We need the load-bearing core of a robot fingertip, 500 a year. Datum: the tip hinge, y toward the finger's back, z toward the tip.

- The hinge is a 3 mm pin in a fork 10 mm wide. Below the hinge the fork's floor lies 5.9 mm behind the axis. The tip bends 79° toward −y.
- A link 3 mm thick pulls on a 2 mm pin at y −4.5, z 3.
- On four fingertips in five, a return spring 3 mm across hooks onto a 2 mm pin at y 3.1, z −2.6. Link and spring both run in the mid-plane.
- A touch film, 9.6 × 14.4 mm, is bonded to the front. Its plane starts at y −8.3, z 8 and leans back 20°.
- A cap slides on from behind, rests at y 4 and takes one M1.6 screw at z 9.

Load: 20 N at z 27, which puts about 145 N on the link. Dry rooms.

The link sets the load: 20 N × 27 mm over an arm of 3.7 mm is 145 N. I mill the core from 7075 and anodise it. It is 9.9 mm wide, so it has 0.05 mm on each side in the fork.

A 3.2 mm slot up the middle takes the link and the spring and leaves two cheeks of 3.35 mm. Each cheek gets a pressed bronze bush in a 4 mm bore, so the steel pin doesn't run on aluminium. The spring's lug reaches 5.75 mm from the hinge and swings past the floor at 5.9. Its nose is chamfered so that it finds the fork.

Above the slot the core is solid up to z 22. The front is one flat plane at 20°, 14.9 mm long, which backs the whole length of the film. The back is flat at y 4 for the cap, with a blind M1.6 thread 4.5 mm deep.

The part in build123d (millimetres):

```python
"""Tip core."""

import cmath
import math
from build123d import *

SIDE = 0.05  # between a tongue and each cheek of its fork
LEAD = 0.3  # lead-in of holes and shaft ends
PITCH = {1.6: 0.35, 2: 0.4, 2.5: 0.45, 3: 0.5, 4: 0.7, 6: 0.5, 8: 0.5, 9: 0.5, 12: 0.75, 48: 1}
PAST_REAMER = 0.6  # a blind hole is drilled so much deeper than it is reamed
FORK = 5
SLOT = 1.6
TONGUE = FORK - SIDE
JOINT_PIN = 3
LINK_PIN = 2
BUSH_WALL = 0.5
BUSH_D = JOINT_PIN + 2 * BUSH_WALL
TIP_LEVER = -4.5 + 3j
SPRING_LUG = 3.1 - 2.6j
SPRING_LUG_R = 1.7
CORE_BACK, CORE_TOP, CAP_SCREW = 4, 22, 9
SEAT, SEAT_TILT = -8.3 + 8j, 20  # the sensor's seat on the tip core
X, Y, Z = Vector(1, 0, 0), Vector(0, 1, 0), Vector(0, 0, 1)
CUT = Mode.SUBTRACT
HOLES = []
NOSES = []


def turned(angle):
    return cmath.rect(1, math.radians(angle))


def at(x, point):
    return Vector(x, point.real, point.imag)


def outline(*corners):
    """A face whose edge runs anticlockwise round the circles (centre, radius): 0 is a sharp corner, a negative radius a hollow."""
    corners = [c if isinstance(c, tuple) else (c, 0) for c in corners]
    flat, runs, edges = lambda p: (p.real, p.imag), [], []
    for (a, ra), (b, rb) in zip(corners, corners[1:] + corners[:1]):
        out = -1j * (b - a) / abs(b - a) * cmath.rect(1, -math.asin((rb - ra) / abs(b - a)))
        runs.append((a + ra * out, b + rb * out, out))
    for k, (centre, radius) in enumerate(corners):
        (_, start, before), (end, onward, after) = runs[k - 1], runs[k]
        if abs(end - start) > 1e-6:
            way = math.copysign(1, radius)
            sweep = way * (way * cmath.phase(after / before) % math.tau)
            edges.append(Edge.make_three_point_arc(flat(start), flat(centre + radius * before * cmath.rect(1, sweep / 2)), flat(end)))
        edges.append(Edge.make_line(flat(end), flat(onward)))
    return Face(Wire(edges))


def oblong(u0, u1, v0, v1, r=0):
    return outline(*((complex(u, v), r) for u, v in ((u0 + r, v0 + r), (u1 - r, v0 + r), (u1 - r, v1 - r), (u0 + r, v1 - r))))


def prism(sketch, axis, start, end, mode=Mode.ADD):
    """Extrudes a sketch in (y, z), (x, z) or (x, y) along the third axis."""
    plane = Plane.YZ if axis == X else Plane.XZ if axis == Y else Plane.XY
    return extrude(sketch.moved(Pos(axis * min(start, end)) * plane.location), abs(end - start), dir=axis, mode=mode)


def spun(profile, origin=(0, 0, 0), way=Z, mode=Mode.ADD):
    """Revolves (radius, height) points about the line from origin along way."""
    plane = Plane(origin, z_dir=way)
    points = [plane.from_local_coords((r, 0, h)) for k, (r, h) in enumerate(profile) if (r, h) != profile[k - 1]]
    return revolve(Face(Wire.make_polygon(points)), Axis(origin, way), mode=mode)


def hole(mouth, way, d, depth, kind="drill", blind=False, sink=None, bore=None, both=False, flat=False):
    """A drilled, reamed or tapped hole with its lead-in, countersink (diameter) or counterbore (diameter, depth); both: a lead-in at its far mouth too; flat: a flat floor."""
    sink = sink or (d + 2 * LEAD if kind == "ream" else None)
    HOLES.append(dict(at=tuple(Vector(mouth)), way=tuple(way), d=d, depth=depth, kind=kind, blind=blind, sink=sink, bore=bore, flat=flat))
    r, wide = d / 2, (sink or d) / 2
    profile = [(0, 0), (bore[0] / 2, 0), (bore[0] / 2, bore[1]), (r, bore[1])] if bore else [(0, 0), (wide, 0), (r, wide - r)]
    core, past = {"drill": (r, 0), "ream": (r - 0.1, PAST_REAMER), "tap": (r - PITCH.get(d, 0) / 2, 2 * PITCH.get(d, 0))}[kind]
    point = [(core, depth), (core, depth + past), (0, depth + past + core * math.tan(math.radians(0 if flat else 20)))]
    if both:
        HOLES.append(HOLES[-1] | dict(at=tuple(Vector(mouth) + way * depth), way=tuple(-way), kind="sink"))
    spun(profile + ([(r, depth + r - wide), (wide, depth)] if both else [(r, depth)]) + (point if blind else [(0, depth)]), mouth, way, CUT)


def chamfer_nose(centre, radius, half, start, end):
    """Chamfers both faces of a tongue round its nose, between two angles, so that it finds its fork."""
    for side in (-1, 1):
        NOSES.append(dict(centre=centre, radius=radius, x=side * half, start=start, end=end))
        corner = [at(side * (half - down), centre + (radius + out) * turned(start)) for out, down in ((-LEAD, 0), (LEAD, 0), (LEAD, 2 * LEAD))]
        revolve(Face(Wire.make_polygon(corner)), Axis(at(0, centre), X), end - start, mode=CUT)


top = SEAT + (CORE_TOP - SEAT.imag) * complex(math.tan(math.radians(SEAT_TILT)), 1)
with BuildPart() as p:
    prism(outline((0, 3.2), (SPRING_LUG, SPRING_LUG_R), (complex(CORE_BACK + 4, 2), -4), complex(CORE_BACK, CORE_TOP), top, SEAT, (TIP_LEVER, 2.8)), X, -TONGUE, TONGUE)
    chamfer_nose(SPRING_LUG, SPRING_LUG_R, TONGUE, -105, 5)
    prism(oblong(-SLOT, SLOT, -10, 6.8, SLOT - 0.05), Y, -15, 15, CUT)
    hole((TONGUE, 0, 0), -X, BUSH_D, 2 * TONGUE, "ream", both=True)
    for point in (TIP_LEVER, SPRING_LUG):
        hole(at(TONGUE, point), -X, LINK_PIN, 2 * TONGUE, "ream")
    hole((0, CORE_BACK, CAP_SCREW), -Y, 1.6, 4.5, "tap", blind=True)

result = p.part
```
